- Base of a desktop keyboard. Datum: middle of the case's outline, level with the board's top face; X right, Y rear, Z up. Underside 13.5 mm below it, sloping 6° (rear deeper).
- Top case: outline 404 × 179 mm, R7, meets at Z 3; rebated for a lip from 1.2 mm inside the outline, 1.7 mm high. Its deck takes 50 N; props carry it on the board at X −126, −88, 12 and 105 (Y 40.5), at Y 6 and −13 (X 105) and round the arrows. One more holds the lead's relief down at Z −6.
- Board: 1.6 mm thick, X ±197.5, Y −77.5 to 67.8. Locating hole 4 mm at (0, −73); slots 5 × 4 at (±135, −73). Switch rows every 19.05 mm forward from Y 58.3 (arrows 4.8 and the number pad's Enter 9.5 further forward); centre bosses R2, terminals behind, reaching Z −3.3. 10 N a key.
- Screws 2.9 × 13 from below: X ±50, ±193 at Y −73 and 40.5; X 0, ±120 at Y 78.5.
- Two feet: axes X ±148, Y 56, 3.6 above the underside; 28 wide, 3 mm pivots, R6 cam; must hold at both ends of 110°.
- Coiled lead: 15 mm, along Y 78.5, Z −13.5; its plug, also 15 mm, ends at X −187.6. Relief: 7 mm square neck between 12 mm flanges, X 75.3, Z −12; 30 N pull.
- Underneath: six grip pads, 20 × 10 mm, at X 0 and ±178, Y −76 and 58; rating label, 70 × 35 mm, in the middle.
- 50,000 a year.

The tray supports the board, holds the lead and provides the feet's detent. One ABS moulding can do all three, and a straight pull keeps the tool cheap, so every inner feature opens upward.

Walls are 2.4 mm. Ribs of 1.1 mm run 5.5 mm ahead of each switch row, clear of bosses and terminals, and break off above the feet's tongues. Posts of 9 mm surround the screws. Three pointed 3.6 mm pins find the board's hole and slots.

Each foot's pivots lie in 3.2 mm cradles, closed below so that the foot can't drop out. Above the hub, slits free a tongue 18 mm wide and 2.4 mm thick. Its nose sits 26 mm from the root, and the cam lifts it 2 mm: 3 × 2.4 × 2 / (2 × 26²) = 1.1% strain, which ABS stands.

The relief's neck drops into a 7 mm slot in the channel's end wall, so a pull bears on the flange. Four nibs narrow the channel to 14.6 mm. Coil and plug are 15 mm, so even against the rear wall they catch by 0.4 mm and stay in.

The model, in FreeCAD:

```python
"""Tray."""

import FreeCAD as App
import Part
from FreeCAD import Vector
from math import cos, radians, sin, tan

U = 19.05
GRID_LEFT, GRID_REAR = -9.75 * U, 67.8
GROUP_GAP = 0.27  # between the groups of the function row, in units
F9 = 1 + GROUP_GAP + 2 * (4 + GROUP_GAP)
CASE_W, CASE_D, CASE_R = 404, 179, 7
WALL, DRAFT, RIB_DRAFT, EDGE_R = 2.4, 2, 0.75, 3
SEAM_Z = 3
SLOPE, TRAY_DEPTH = 6, 13.5  # depth under the middle of the board
LIP_T, LIP_H, LIP_LEAD, PLAY = 1, 1.5, 0.5, 0.2  # lip in the seam
FRONT_Y, BAND_Y, STRIP_X = -73, 40.5, 105  # the deck ahead of the keys, behind the number row and beside the number pad
BAY_LEFT, BAY_RIGHT, BAY_Y, BAY_D, BAY_Z = -190, 74, 78.5, 15.2, -6  # channel for the coiled lead
BOARD_SCREWS = [(x, y) for x in (-193, -50, 50, 193) for y in (FRONT_Y, BAND_Y)]  # they clamp the board between the halves
REAR_SCREWS = [(x, BAY_Y) for x in (-120, 0, 120)]
SCREWS = BOARD_SCREWS + REAR_SCREWS
SCREW_Z = -3.4
POST_D = 9
SCREW_HOLE_D = 3.5
COUNTERBORE_D = 6.2
PROP_W = 6
PROPS = [(x, BAND_Y) for x in (-126, -88, 12, STRIP_X)] + [(STRIP_X, y) for y in (6, -13)]
PIN_D = 3.6
PIN_TIP = 2
HOLE_PIN, SLOT_PINS = (0, FRONT_Y), [(x, FRONT_Y) for x in (-135, 135)]  # a hole and two slots locate the board
RIB_T, RIB_AHEAD = 1.1, 5.5  # a rib lies ahead of each switch's boss, clear of the solder joints
ROW_RIBS = [(0, F9 + 4, 0), (15.5, 19.5, 0), (15.5, 19.5, 1), (0, 19.5, 2), (0, 19.5, 3), (0, 19.5, 4), (0, 14, 5), (15.5, 18.5, 5),
            (14.25, 15.25, 5.25), (18.5, 19.5, 5.5), (0, 13, 6), (16.5, 19.5, 6), (13.25, 16.25, 6.25)]  # from, to, row, in units
CROSS_RIBS, CROSS_RIB_Z = (-178, -STRIP_X, -65, -25, 25, 65, STRIP_X, 178), -4.5
RECESS = 0.5
RATING_W, RATING_D = 70, 35
PAD_W = 20
PAD_D = 10
PAD_R = 2
PADS = [(x, y) for x in (-178, 0, 178) for y in (-76, 58)]  # the middle pair keeps the tray from sagging
PIVOT_Y = 56
PIVOT_Z = 3.6
PIVOT_D = 3
FEET = [(x, PIVOT_Y, PIVOT_Z) for x in (-148, 148)]
FOOT_W = 28
FOOT_L = 22
FOOT_OPEN = 110
HUB_R = 3
LEG_T = 2.8
CAM_R = 6
CAM_EDGE = 0.5
NOSE_LIFT, NOSE_FRONT, NOSE_REAR = 2, 50, 35  # the steep flank holds the foot open, the gentle one folded
POCKET_L, SCOOP_L, TONGUE_W, TONGUE_L, TONGUE_TIP, TONGUE_Z, SLIT = 27, 12, 18, 26, 4, CAM_R + 0.3, 1.5
BOARD_T = 1.6
RELIEF_W = 12
NECK_W = 7
LEAD_D = 4
WAY_IN_L = 23  # window in the bay's roof: the lead bends down through it at R10 while its relief slides into the slot
RELIEF_X, RELIEF_Z = BAY_RIGHT + WALL / 2 + 0.1, BAY_Z - RELIEF_W / 2
PLUG_D = 15
COIL_Z = BAY_Z - PLUG_D / 2
NIB_XS, NIB_W, NIB_Y, NIB_Z = (-165, -95, -35, 35), 6, BAY_Y - 6.8, COIL_Z - 3.3  # they keep coil and plug in the bay
EXIT_X, EXIT_Z = 50, -17.5  # in use the lead leaves by a notch in the rear wall
UNDER = App.Placement(Vector(0, 0, -TRAY_DEPTH), App.Rotation(Vector(1, 0, 0), -SLOPE))  # the tray's underside


def grid(across, down):
    return GRID_LEFT + across * U, GRID_REAR - down * U


def under(*point):
    """The placement of a point given from the tray's underside."""
    return UNDER * App.Placement(Vector(*point), App.Rotation())


def placed(body, placement):
    body = body.copy()
    body.Placement = placement * body.Placement
    return body


def copies(body, points):
    """The body on each of the points."""
    return [body.translated(Vector(*point)) for point in points]


def rounded(width, depth, radius):
    x, y = width / 2 - radius, depth / 2 - radius
    arcs = [
        Part.makeCircle(radius, Vector(cx, cy, 0), Vector(0, 0, 1), angle, angle + 90)
        for cx, cy, angle in ((x, y, 0), (-x, y, 90), (-x, -y, 180), (x, -y, 270))
    ]
    edges = []
    for arc, following in zip(arcs, arcs[1:] + arcs[:1]):
        edges += [arc, Part.makeLine(arc.Vertexes[-1].Point, following.Vertexes[0].Point)]
    return Part.Face(Part.Wire(edges))


def block(top, bottom):
    """A block between two level rectangles, each given by its z, width, front and rear."""
    (z, width, front, rear), (low_z, low_width, low_front, low_rear) = top, bottom
    wedge = Part.makeWedge(
        0, 0, 0, low_front - front, (width - low_width) / 2,
        width, z - low_z, rear - front, low_rear - front, (width + low_width) / 2,
    )
    wedge.Placement = App.Placement(Vector(-width / 2, front, z), App.Rotation(Vector(1, 0, 0), -90))
    return wedge


def drafted(width, depth, z, height, draft):
    """A block from the level z down; it widens by the draft on its way."""
    flare = height * tan(radians(draft))
    return block((z, width, -depth / 2, depth / 2), (z - height, width + 2 * flare, -depth / 2 - flare, depth / 2 + flare))


def drafted_round(width, depth, radius, z, height, draft):
    """The same with rounded corners."""
    flare = height * tan(radians(draft))
    top = rounded(width, depth, radius).translated(Vector(0, 0, z))
    bottom = rounded(width + 2 * flare, depth + 2 * flare, radius + flare).translated(Vector(0, 0, z - height))
    return Part.makeLoft([top.OuterWire, bottom.OuterWire], True, True)


def window(width, depth, z, height, draft):
    """An opening from the level z up; it widens by the draft on its way."""
    flare = height * tan(radians(draft))
    return block((z + height, width + 2 * flare, -depth / 2 - flare, depth / 2 + flare), (z, width, -depth / 2, depth / 2))


def post(diameter, z):
    """A round post or bore from the level z down, with the ribs' draft."""
    height = 2 * TRAY_DEPTH
    foot_r = diameter / 2 + height * tan(radians(RIB_DRAFT))
    return Part.makeCone(diameter / 2, foot_r, height, Vector(0, 0, z), Vector(0, 0, -1))


def upright_cutter(face, place, height):
    """The face at a slanted place, extruded straight up; it starts 1 mm below the place, in the open."""
    return placed(face, place).translated(Vector(0, 0, -1)).extrude(Vector(0, 0, height + 1))


def prop(width):
    """A prop: two crossed ribs."""
    along = drafted(width, RIB_T, -BOARD_T, 2 * TRAY_DEPTH, RIB_DRAFT)
    return along.fuse(drafted(RIB_T, width, -BOARD_T, 2 * TRAY_DEPTH, RIB_DRAFT))


def foot_pocket(inset):
    """About the pivot: a shallow pocket on whose rear wall the open foot leans, and a deep one for cam, tongue and finger."""
    lean = radians(FOOT_OPEN - 90)
    stop, slant = (HUB_R + PIVOT_Z * sin(lean)) / cos(lean), tan(lean - radians(DRAFT))
    shallow = [(z, FOOT_W, POCKET_L, stop - (z + PIVOT_Z) * slant) for z in (HUB_R + PLAY + inset, -CAM_R)]
    deep = [(TONGUE_Z + inset, TONGUE_W + 2 * SLIT, POCKET_L - inset / 2, CAM_R - 0.2),
            (-CAM_R, TONGUE_W + 2 * SLIT, POCKET_L + SCOOP_L + inset / 2, CAM_R + 1.5)]
    pockets = []
    for sections in (shallow, deep):
        top, bottom = (
            (z, width + 2 * (PLAY + inset + flare), -front - inset, rear + inset)
            for (z, width, front, rear), flare in zip(sections, (0, 0.2))
        )
        pockets.append(block(top, bottom))
    return pockets[0].fuse(pockets[1]).removeSplitter()


def tray_form(inset):
    """The tray as a solid, inset from its outside, with the lead's bay and the feet's pockets."""
    below = Part.makeBox(2 * CASE_W, 2 * CASE_D, 2 * TRAY_DEPTH, Vector(-CASE_W, -CASE_D, inset - 2 * TRAY_DEPTH))
    form = drafted_round(
        CASE_W - 2 * inset, CASE_D - 2 * inset, CASE_R - inset, SEAM_Z, 2 * TRAY_DEPTH + SEAM_Z, -DRAFT
    ).cut(placed(below, UNDER))
    underside = min(form.Faces, key=lambda face: face.CenterOfMass.z)
    form = form.makeFillet(EDGE_R - inset, underside.Edges)
    bay = drafted_round(
        BAY_RIGHT - BAY_LEFT + 2 * inset, BAY_D + 2 * inset, 1 + inset, BAY_Z + inset, 2 * TRAY_DEPTH, DRAFT / 2
    )
    form = form.cut(bay.translated(Vector((BAY_LEFT + BAY_RIGHT) / 2, BAY_Y, 0)))
    pocket = foot_pocket(inset)
    for pivot in FEET:
        form = form.cut(placed(pocket, under(*pivot)))
    return form


def tray_bores():
    """Openings from below: the screws' counterbores and the lead's exit."""
    lead_exit = drafted(LEAD_D + PLAY, BAY_D, EXIT_Z, TRAY_DEPTH, DRAFT).translated(Vector(EXIT_X, CASE_D / 2, 0))
    return copies(post(COUNTERBORE_D, SCREW_Z), SCREWS) + [lead_exit]


def tray_windows():
    """Openings from above: a round cradle for each pivot, the strain relief's slot and way in, and a window over each nib."""
    eye = PIVOT_D + PLAY
    x = -(WALL + 1) / 2
    front, bottom, rear = Vector(x, -eye / 2, 0), Vector(x, 0, -eye / 2), Vector(x, eye / 2, 0)
    half_round = Part.Wire([Part.Arc(front, bottom, rear).toShape(), Part.makeLine(rear, front)])
    cradle = (
        Part.Face(half_round)
        .extrude(Vector(WALL + 1, 0, 0))
        .fuse(window(WALL + 1, eye, 0, TONGUE_Z + WALL, DRAFT))
    )
    slot = window(2 * WALL, NECK_W, RELIEF_Z - NECK_W / 2, RELIEF_W + WALL, RIB_DRAFT)
    way_in = window(WAY_IN_L, RELIEF_W + 1, BAY_Z, WALL + 1, DRAFT)
    over_nib = window(NIB_W, 4, NIB_Z, BAY_Z + WALL + 1 - NIB_Z, DRAFT)
    return [
        *copies(cradle, [
            under(*pivot).Base + Vector(side * (FOOT_W + WALL + 1) / 2, 0, 0) for pivot in FEET for side in (-1, 1)
        ]),
        slot.translated(Vector(RELIEF_X, BAY_Y, 0)),
        way_in.translated(Vector(BAY_RIGHT - WAY_IN_L / 2, BAY_Y, 0)),
        *copies(over_nib, [(x, NIB_Y - 2, 0) for x in NIB_XS]),
    ]


def tongue_nose():
    """About the pivot, as moulded: either end of the cam lifts it by the preload, the cam's round by NOSE_LIFT."""
    apex = CAM_R - NOSE_LIFT - CAM_EDGE * (1 / cos(radians((NOSE_FRONT + NOSE_REAR) / 2)) - 1)
    front, rear = ((TONGUE_Z - apex) / tan(radians(flank)) for flank in (NOSE_FRONT, NOSE_REAR))
    profile = Part.makePolygon([
        Vector(-TONGUE_W / 2, y, z) for y, z in [(0, apex), (rear, TONGUE_Z), (-front, TONGUE_Z), (0, apex)]
    ])
    nose = Part.Face(profile).extrude(Vector(TONGUE_W, 0, 0))
    ridge = min(nose.Edges, key=lambda edge: edge.CenterOfMass.z)
    return nose.makeFillet(CAM_EDGE, [ridge])


pivots = [under(*pivot) for pivot in FEET]

# rests for the board's rear edge
ribs = copies(drafted(RIB_T, 4, -BOARD_T, 2 * TRAY_DEPTH, RIB_DRAFT), [(x, GRID_REAR + 0.5, 0) for x in CROSS_RIBS])
for left, right, row in ROW_RIBS:
    (start, y), (end, _) = grid(left, row + 0.5), grid(right, row + 0.5)
    y -= RIB_AHEAD
    ends = [start + 1, end - 1]
    if PIVOT_Y - TONGUE_L < y < PIVOT_Y:  # room for the tongues
        ends += [x + side * (TONGUE_W / 2 + 2 * SLIT) for x, _, _ in FEET if start < x < end for side in (-1, 1)]
    ends.sort()
    for a, b in zip(ends[::2], ends[1::2]):
        rib = drafted(b - a, RIB_T, -BOARD_T, 2 * TRAY_DEPTH, RIB_DRAFT)
        ribs.append(rib.translated(Vector((a + b) / 2, y, 0)))
pin = post(PIN_D, 0).fuse(Part.makeCone(PIN_D / 2, PIN_D / 5, PIN_TIP))
ribs += copies(prop(PROP_W), PROPS)
ribs += copies(post(POST_D, -BOARD_T), BOARD_SCREWS)
ribs += copies(drafted(RIB_T, CASE_D, CROSS_RIB_Z, 2 * TRAY_DEPTH, RIB_DRAFT), [(x, 0) for x in CROSS_RIBS])
ribs += copies(post(POST_D, 0), REAR_SCREWS)
ribs += copies(pin, [HOLE_PIN, *SLOT_PINS])
ribs = ribs[0].multiFuse(ribs[1:]).removeSplitter().common(tray_form(WALL / 2))

lip_outer, lip_inner = (
    rounded(CASE_W - 2 * inset, CASE_D - 2 * inset, CASE_R - inset)
    .translated(Vector(0, 0, SEAM_Z))
    .extrude(Vector(0, 0, LIP_H))
    for inset in (WALL - LIP_T, WALL)
)
lip_top = max(lip_outer.Faces, key=lambda face: face.CenterOfMass.z)
lip = lip_outer.makeChamfer(LIP_LEAD, lip_top.Edges).cut(lip_inner)

nib_profile = Part.makePolygon([
    Vector(-NIB_W / 2, NIB_Y + y, NIB_Z + z)
    for y, z in [(0, 0), (-2, 0), (-2, -3.5), (-1.2, -3.5), (0, -0.5), (0, 0)]
])
nib = Part.Face(nib_profile).extrude(Vector(NIB_W, 0, 0))

tray = (
    tray_form(0)
    .cut(tray_form(WALL))
    .multiFuse([ribs, lip, *copies(nib, [(x, 0, 0) for x in NIB_XS])])
    .removeSplitter()
    .cut(tray_bores())
)
for opening in tray_windows():
    tray = tray.cut(opening)
tray = tray.cut([Part.makeCylinder(SCREW_HOLE_D / 2, -SCREW_Z, Vector(x, y, SCREW_Z)) for x, y in SCREWS])

inner, outer = TONGUE_W / 2, TONGUE_W / 2 + SLIT
slits = Part.Face(Part.makePolygon([
    Vector(x, y, TONGUE_Z)
    for x, y in [
        (-outer, -TONGUE_L), (-outer, TONGUE_TIP + SLIT), (outer, TONGUE_TIP + SLIT), (outer, -TONGUE_L),
        (inner, -TONGUE_L), (inner, TONGUE_TIP), (-inner, TONGUE_TIP), (-inner, -TONGUE_L), (-outer, -TONGUE_L),
    ]
]))
nose = tongue_nose()
for pivot in pivots:
    # slits free the detent's tongue
    tray = tray.cut(upright_cutter(slits, pivot, 2 * WALL))
    tray = tray.fuse(placed(nose, pivot))
    rests = [  # for the folded toe
        Part.makeBox(2, 4, WALL / 2, Vector(side * (FOOT_W - LEG_T) / 2 - 1, -FOOT_L - 2, HUB_R))
        for side in (-1, 1)
    ]
    tray = tray.multiFuse([placed(rest, pivot) for rest in rests]).removeSplitter()

rating = rounded(RATING_W + 1, RATING_D + 1, PAD_R + 0.5)
pad = rounded(PAD_W + 1, PAD_D + 1, PAD_R + 0.5)
depth = RECESS / cos(radians(SLOPE))
tray = tray.cut(upright_cutter(rating, UNDER, depth))
for x, y in PADS:
    tray = tray.cut(upright_cutter(pad, under(x, y, 0), depth))

result = tray.removeSplitter()
Part.show(result)
```
